We need the skin for the ends of a low driverless cart, 60 a year. One piece should fit both ends, turned half round. Datum: the floor under the cart's centre, x to the end.

- Outside faces at x = 750 and y = ±550 mm, corners of radius 60, height from 45 to 360.
- The side skins meet it above the axles, at x = 495.
- The wheels' axles are 152.5 high. A wheel is at most 295 across where it passes the skin, and rises 9.
- A tape sensor looks out at the middle, in a hood 200 wide inside and 85 high.
- Stop buttons sit in round cups at y = ±385, 275 high: body 68 across, four M4 screws on an 81 circle.
- A scanner bracket, 58 wide, comes out diagonally through the corner at negative y. Its underside is 321 high.

It gets knocks from pallets, indoors.

One sheet that wraps the end and both corners leaves no seam where pallets hit. I use 4 mm S235, laser-cut flat with most openings in it and then rolled to radius 60 at the two corners. It welds to the side skins.

The joint lies at the crown of each wheel arch, so each seam is only 44 mm long. The arch is 384 mm wide and 316 high. With the wheel fully up, its top reaches 152.5 + 147.5 + 9 = 309 mm, which leaves 7.

The tape sensor gets a notch of 200 mm up to 85. The cups get holes of 69 mm, with 0.5 mm all round, and their M4 threads are cut in the sheet itself.

For the bracket I open one corner from the top edge down to 320 mm, 66 mm wide. It then drops in from above with 4 mm on each side at the outer face, about 2 at the inner one, and 1 mm below. As only one corner is open, the same piece turned half round puts the two scanners at opposite corners.

The part in CadQuery (millimetres):

```python
"""End skirt."""

import math
import cadquery as cq

LENGTH = 1500
WIDTH = 1100
SKIRT_R = 60
SHEET = 4
BEND_R = 4  # rounds the notch's upper corners, as inside the sensor's hood
SKIRT_LOW = 45
SKIRT_TOP = 360
WHEEL_X = 495
ARCH_W, ARCH_TOP, ARCH_R = 384, 316, 150
NOTCH_W, NOTCH_TOP = 200, 85
STOP_Y, STOP_Z = 385, 275
CUP_D = 68
CUP_PCD = 81
SCANNER_NOTCH_W, SCANNER_NOTCH_LOW = 66, 320
SKIRT_X, SKIRT_Y = LENGTH / 2 - SKIRT_R, WIDTH / 2 - SKIRT_R  # centres of the corners
INNER_X, INNER_Y = LENGTH / 2 - SHEET, WIDTH / 2 - SHEET
SIDES = (-1, 1)


def polar(radius, angle):
    return radius * math.cos(math.radians(angle)), radius * math.sin(math.radians(angle))


def circle_of(diameter, count, start=0):
    return [polar(diameter / 2, start + 360 * k / count) for k in range(count)]


low = cq.Workplane("XY", origin=(0, 0, SKIRT_LOW))
inside = (
    low.rect(2 * INNER_X, 2 * INNER_Y)
    .extrude(SKIRT_TOP - SKIRT_LOW)
    .edges("|Z")
    .fillet(SKIRT_R - SHEET)
)
end = cq.Workplane("XY", origin=(WHEEL_X, 0, 0)).box(
    LENGTH, 2 * WIDTH, 3 * SKIRT_TOP, centered=(False, True, True)
)
skirt = (
    low.rect(LENGTH, WIDTH)
    .extrude(SKIRT_TOP - SKIRT_LOW)
    .edges("|Z")
    .fillet(SKIRT_R)
    .cut(inside)
    .intersect(end)
)

arch = (
    cq.Workplane("XZ", origin=(WHEEL_X, 0, 0))
    .rect(ARCH_W, 2 * ARCH_TOP)
    .extrude(WIDTH, both=True)
    .edges("|Y")
    .fillet(ARCH_R)
)

face = cq.Workplane("YZ", origin=(INNER_X, 0, 0))
notch = face.rect(NOTCH_W, 2 * NOTCH_TOP).extrude(SHEET).edges("|X").fillet(BEND_R)
stops = [(s * STOP_Y, STOP_Z) for s in SIDES]
cups = face.pushPoints(stops).circle(CUP_D / 2 + 0.5).extrude(SHEET)
screws = (
    face.pushPoints([(y + dy, z + dz) for y, z in stops for dy, dz in circle_of(CUP_PCD, 4, 45)])
    .circle(4 / 2)
    .extrude(SHEET)
)

half = math.degrees(math.asin(SCANNER_NOTCH_W / 2 / SKIRT_R))
scanner_notch = (
    cq.Workplane("XY", origin=(SKIRT_X, -SKIRT_Y, SCANNER_NOTCH_LOW))
    .polyline([(0, 0), polar(2 * SKIRT_R, -45 - half), polar(2 * SKIRT_R, -45 + half)])
    .close()
    .extrude(SKIRT_TOP - SCANNER_NOTCH_LOW)
)

result = skirt.cut(arch).cut(notch).cut(cups).cut(screws).cut(scanner_notch)
```
